Design the push cap for a latching mains switch on a bench heater. Heights are measured from the panel's outer face, outward positive.

- The switch has a square plunger, 3.3 mm, whose tip is at −1.5 when latched on. It moves 2 mm outward for off, and 1 mm further in during a push.
- The cap runs in a round guide, 21.6 mm in bore, that ends at −5.2, where it is 21.8 mm.
- Screw heads stand behind it up to −12.8, 10 mm to either side of the axis.
- A gloved finger pushes with up to 6 N. On and off should be told apart by eye.
- The cap goes on the plunger before the panel is fitted over it, and must not come out through the panel.
- It is flame-retardant, since it touches the switch. 1,500 a year.

The guide's 21.6 mm bore sets the cap at 20.6 mm, with 0.5 mm of play a side. Flame-retardant ABS is moulded in colour, parted and gated at the hidden flange.

The domed crown stands 2.2 mm out when on and 4.2 mm when off, so the state shows from the side.

A flange 24 mm across and 1.2 mm thick lies behind the guide. It clears the guide's end by 0.5 mm with the switch off, and it stops the cap if someone pulls. At full push its rear is at −9.9, still 2.9 mm from the screw heads.

The hub is 6.9 mm across, with a square socket 4.5 mm deep. The socket is 0.09 mm smaller than the plunger, and a 1.2 mm slit lets the hub spring over it. A small cored hole above the socket thins the plastic under the crown.

The model, in OpenSCAD:

```openscad
// Power button.

$fn = 96;

POWER_D = 20.6;
BUTTON_PLAY = 0.5;
DIAL_HUB = 9.4;
POWER_COLLAR = -5.2;
FLANGE_T = 1.2;
SLIT = [1.2, 5];
PLUNGER = 3.3;
PLUNGER_Z = -1.5;
POWER_OUT = 2;
POWER_SKIRT = POWER_COLLAR - POWER_OUT - BUTTON_PLAY - FLANGE_T;
GRIP = 0.09;  // interference of the slit hub on the plunger; the flange keeps the cap in
eps = 0.01;

function arc(c, r, from, to, n) =
    [for (i = [0:n]) let (a = from + (to - from) * i / n) c + r * [cos(a), sin(a)]];

// A domed cap with a skirt and a hub.
module cap(d, crown, rim, skirt, hub_d, hub_z, wall) {
    r = d / 2;
    hub = hub_d / 2;
    edge = 0.6;  // fillet between dome and skirt

    // the dome's arc is level at the crown and ends at the rim
    drop = crown - rim;
    dome_r = (pow(r - 0.1, 2) + pow(drop, 2)) / (2 * drop);
    dome_c = [0, crown - dome_r];

    // the fillet touches the dome from inside and the sloping skirt
    lean = atan(0.1 / (rim - skirt));
    reach = ([r - 0.1, rim] - dome_c) * [cos(lean), sin(lean)] - edge;
    meet = lean + acos(reach / (dome_r - edge));
    edge_c = dome_c + (dome_r - edge) * [cos(meet), sin(meet)];

    rotate_extrude()
        polygon(concat(
            arc(dome_c, dome_r, 90, meet, 24),
            [for (i = [1:12]) let (a = meet + (lean - meet) * i / 12)
                edge_c + edge * [cos(a), sin(a)]],
            [
                [r, skirt],
                [r - wall + 0.3, skirt],
                [r - wall + 0.15, rim - wall],
                [hub + 0.12, crown - wall - 0.3],
                [hub, hub_z],
                [0, hub_z]
            ]
        ));
}

// Lets a hub spring
module slit(z) {
    taper = tan(1.5);
    size = [DIAL_HUB + 1, SLIT[0]];
    low = size + 2 * eps * taper * [1, 1];
    high = size - 2 * SLIT[1] * taper * [1, 1];
    translate([0, 0, z - eps])
        linear_extrude(height = SLIT[1] + eps, scale = [high[0] / low[0], high[1] / low[1]])
            square(low, center = true);
}

d = POWER_D;
rim = 0.6;
skirt = POWER_SKIRT;
stem = PLUNGER;
seat = PLUNGER_Z;
deep = 4.5;

difference() {
    union() {
        cap(d, 2.2, rim, skirt, stem + 3.6, seat - deep, 1.6);
        translate([0, 0, skirt])
            linear_extrude(height = FLANGE_T)
                difference() {
                    circle(d / 2 + 1.7);
                    circle(d / 2 - 0.5);
                }
    }
    translate([-(stem - GRIP) / 2, -(stem - GRIP) / 2, seat - deep - eps])
        cube([stem - GRIP, stem - GRIP, deep + eps]);
    slit(seat - deep);
    translate([0, 0, seat - eps])
        cylinder(r1 = 1.3, r2 = 1.2, h = 0.4 - seat + eps);
}
```
